- What it is: the black nose of a plush spaniel for children from three up. It should read as a dog's nose, with nostrils, from across a shop aisle.
- Where it goes: on the blunt end of a muzzle about 11 mm wide and 8 mm high, covered in white cloth with a 4.5 mm hole.
- Behind the cloth: a plastic shell with a 4.1 mm hole straight back, whose flat inner seat lies 7.2 mm behind the nose's centre. The muzzle's end is 1.5 mm behind that centre.
- Pull: 90 N forward without coming off or breaking.
- Quantity: 200,000 a year.

Two lobes side by side, with the groove between them, make the spaniel's nose. Each blends a 3.7 mm radius above into 3.2 mm below. Together they are 12.8 mm wide and 10.3 mm high, so they cover the muzzle's end. A round nostril with a 0.8 mm slit runs out from each lobe's front.

It is moulded in black ABS, which needs no paint. The mould parts at the widest outline, and the flat back lies on the muzzle.

The stem is 4 mm across with a 1.6 mm core, and its end is melted over inside to a 5.6 mm head, 0.8 mm thick. At 90 N the stem carries about 9 MPa and the head 90 / (π × 4 × 0.8) = 9 MPa in shear, against some 40 MPa for ABS in tension and 0.58 × 40 = 23 MPa in shear. Four more 1.6 mm holes from behind thin the lobes, which would otherwise sink.

The model, in CadQuery:

```python
"""Nose, drawn with its stem's end melted over. The origin is the nose's centre; z points forward and y up."""

import math
import cadquery as cq

DRAFT = 1
NOSE_LOBES = ((2.7, 1.5, 3.7), (2.3, -1.9, 3.2))
NOSTRIL, NOSTRIL_D, SLIT_W, SLIT_RISE = (2.8, -0.7, 3.3), 2.6, 0.8, 12
NOSE_STEM_D, NOSE_STEM_L, NOSE_BORE = 4, 8, 1.6
STAKE = 0.8  # the stem's end is melted over inside the toy's head, into a rim this wide and high


def peg(at, way, d, length, draft=DRAFT):
    """A round boss or core pin that is d across at 'at', and widens by the draft along 'way'."""
    end_radius = d / 2 + length * math.tan(math.radians(draft))
    return cq.Solid.makeCone(d / 2, end_radius, length, cq.Vector(*at), cq.Vector(*way))


def stem(d, length):
    """Its core is cut later; as staked it ends at z = -length."""
    rim = cq.Workplane("XY", origin=(0, 0, -length)).circle(d / 2 + STAKE).extrude(STAKE)
    return rim.union(peg((0, 0, STAKE - length), (0, 0, 1), d, length + 1))


def nose_wing():
    """A tall lobe, with its nostril and the slit that runs out from it."""
    (*top, big), (*foot, small) = NOSE_LOBES
    axis = cq.Vector(*top) - cq.Vector(*foot)
    lean = math.degrees(math.asin((small - big) / axis.Length))

    def on_arc(x, radius, angle):
        a = math.radians(angle)
        return x + radius * math.cos(a), radius * math.sin(a)

    wing = (
        cq.Workplane(cq.Plane(origin=(*foot, 0), xDir=axis, normal=(0, 0, 1)))
        .moveTo(-small, 0)
        .threePointArc(on_arc(0, small, (270 - lean) / 2), on_arc(0, small, 90 - lean))
        .lineTo(*on_arc(axis.Length, big, 90 - lean))
        .threePointArc(on_arc(axis.Length, big, (90 - lean) / 2), (axis.Length + big, 0))
        .close()
        .revolve(360, (0, 0), (1, 0))
    )
    nostril = cq.Workplane("XY", origin=NOSTRIL).sphere(NOSTRIL_D / 2)
    slit = (
        cq.Workplane("XZ")
        .polyline([(0, -0.6), (2, -1.3), (4, -3), (4, 1), (0, 1)])
        .close()
        .extrude(SLIT_W / 2, both=True)
        .rotate((0, 0, 0), (0, 0, 1), SLIT_RISE)
        .translate(NOSTRIL)
    )
    return wing.cut(nostril).cut(slit)


front = cq.Workplane("XY", origin=(0, 0, -1.5)).box(20, 20, 10, centered=(True, True, False))
nose = (
    nose_wing()
    .mirror("YZ", union=True)
    .intersect(front)
    .union(stem(NOSE_STEM_D, NOSE_STEM_L))
)
for x, y, top in ((0, 0, 1.2), (3.6, 2.2, 1.4), (-3.6, 2.2, 1.4), (2.9, -2.4, 0.6), (-2.9, -2.4, 0.6)):  # cored from behind
    nose = nose.cut(peg((x, y, top), (0, 0, -1), NOSE_BORE, 2 * NOSE_STEM_L))

result = nose
```
